We need the insulator that carries a delivery robot's two charging strips in the back of its skirt. Datum: the robot's vertical axis and the floor.

The skirt is 3 mm ABS with a window 160 x 34 mm, corners R7, centred 104.5 mm up. Its inner face leans outward: radius 246 mm at 81 mm height, 249.5 at 104.5 and 251 at 128. The live strips are 9 mm high, centred at 96 and 113 mm, and their backs lie on radius 251. Each has two M3 bolts, 13 degrees either side of straight back, in brass sleeves 4.5 mm across and 7 mm long. A nut closes on each sleeve from inside.

The strips carry 6 A at 25.6 V, and the dock's sprung contacts press on them daily. Indoor use; 200 a year.

The holder has to fill the window, follow a skirt that curves both ways, and keep the strips apart. Sintered PA12 insulates and takes that shape without a tool, which suits 200 a year.

A plug 159.2 x 33.2 mm stands in the window with 0.4 mm all round. Behind the skirt it widens into a flange, 8 mm at each end and 7 mm above and below, whose outer face copies the skirt less 0.1 mm for adhesive. The dock's push then goes from the plug into a thick centre, and the flange spreads the bond around the window.

The plug's face lies on radius 251, where the strips rest, and its back on 244.4. That makes it 6.6 mm thick, 0.4 less than the sleeves' length. Strip, sleeve and nut must clamp metal to metal, so that creep in the nylon can't loosen a joint that carries 6 A. But sintering holds only about 0.3 mm: a holder drawn as thick as the sleeves could come out at 7.3 mm, and the nut, 5.5 mm across flats over a 4.7 mm hole, would bear on nylon before it met the sleeve. Drawn at 6.6, it is 6.9 mm thick at most, and the sleeves always stand proud. That leaves the strips up to 0.7 mm of play, which the dock's springs take up. The four radial holes are 4.7 mm, an easy fit on the 4.5 mm sleeves; sintering can leave one at 4.4 mm, so a tight hole is cleared with a 4.7 mm drill.

CAD program (build123d, mm):

```python
"""Contact holder. The insulator of the charging strips, bonded into the skirt from inside."""

import math
from build123d import *

WALL = 3  # formed and printed covers
BOND = 0.1  # glue line
FAR = 400  # reaches through the whole robot
SKIRT_LOW = 24
SKIRT_HALF = [(235, SKIRT_LOW, 8), (251, 85, 250), (256, 150, 0)]
CONTACT_Z = (96, 113)
CONTACT_R = 251
CONTACT_T = 3
CONTACT_SCREW_ARC = 26
HOLDER_Z, HOLDER_W, HOLDER_H, HOLDER_R = sum(CONTACT_Z) / 2, 160, 34, 7


def sin(degrees):
    return math.sin(math.radians(degrees))


def cos(degrees):
    return math.cos(math.radians(degrees))


def polar(radius, degrees):
    return radius * cos(degrees), radius * sin(degrees)


def outline(corners, inset=0):
    """A face with rounded corners, given anticlockwise; inset draws a convex one in all round."""
    points = [Vector(u, v) for u, v, _ in corners]
    edges, tips = [], []
    for k, (point, (_, _, radius)) in enumerate(zip(points, corners)):
        come, go = (point - points[k - 1]).normalized(), (points[(k + 1) % len(points)] - point).normalized()
        half = math.acos(come.dot(go)) / 2
        point = point + Vector(0, 0, 1).cross(come + go).normalized() * inset / math.cos(half)
        radius = max(radius - inset, 0.5) if radius else 0
        tips.append((point - come * radius * math.tan(half), point + go * radius * math.tan(half)))
        if radius:
            edges.append(Edge.make_tangent_arc(tips[-1][0], come, tips[-1][1]))
    edges += [Edge.make_line(a[1], b[0]) for a, b in zip(tips, tips[1:] + tips[:1])]
    return Face(Wire(edges))


def opening(z, width, height, radius, way=-1):
    """A rounded window, as a solid from the robot's axis out through its back (way -1) or front."""
    with BuildPart() as form:
        with BuildSketch(Plane.YZ), Locations((0, z)):
            RectangleRounded(width, height, radius)
        extrude(amount=way * FAR)
    return form.part


def round_form(half, inset):
    with BuildPart() as form:
        with BuildSketch(Plane.XZ):
            add(outline(half + [(-r, z, edge) for r, z, edge in reversed(half)], inset))
            split(bisect_by=Plane.YZ)
        revolve(axis=Axis.Z)
    return form.part


def holes(plane, points, diameter, depth):
    """Cutters from plane down against its normal."""
    return [Solid.make_cylinder(diameter / 2, depth, Plane(plane.from_local_coords(p), z_dir=-plane.z_dir)) for p in points]


def radial(angle, radius, z):
    """A plane that faces outward from the robot's axis; its x is level."""
    return Plane((*polar(radius, angle), z), x_dir=(-sin(angle), cos(angle), 0), z_dir=(*polar(1, angle), 0))


CONTACT_SCREWS = [radial(180 + s * CONTACT_SCREW_ARC / 2, CONTACT_R + CONTACT_T, z) for z in CONTACT_Z for s in (1, -1)]
HOLDER_T = 6.6  # under the sleeves' 7 by more than sintering's 0.3, so that the nuts always meet brass
CONTACT_SLEEVE_HOLE = 4.7

with BuildPart() as holder:
    add(opening(HOLDER_Z, HOLDER_W + 16, HOLDER_H + 14, HOLDER_R))
    add(round_form(SKIRT_HALF, WALL + BOND), mode=Mode.INTERSECT)
    add(opening(HOLDER_Z, HOLDER_W - 0.8, HOLDER_H - 0.8, HOLDER_R - 0.4))
    Cylinder(CONTACT_R, FAR, mode=Mode.INTERSECT)
    Cylinder(CONTACT_R - HOLDER_T, FAR, mode=Mode.SUBTRACT)
    for plane in CONTACT_SCREWS:
        add(holes(plane, [(0, 0)], CONTACT_SLEEVE_HOLE, 20), mode=Mode.SUBTRACT)

result = holder.part
```
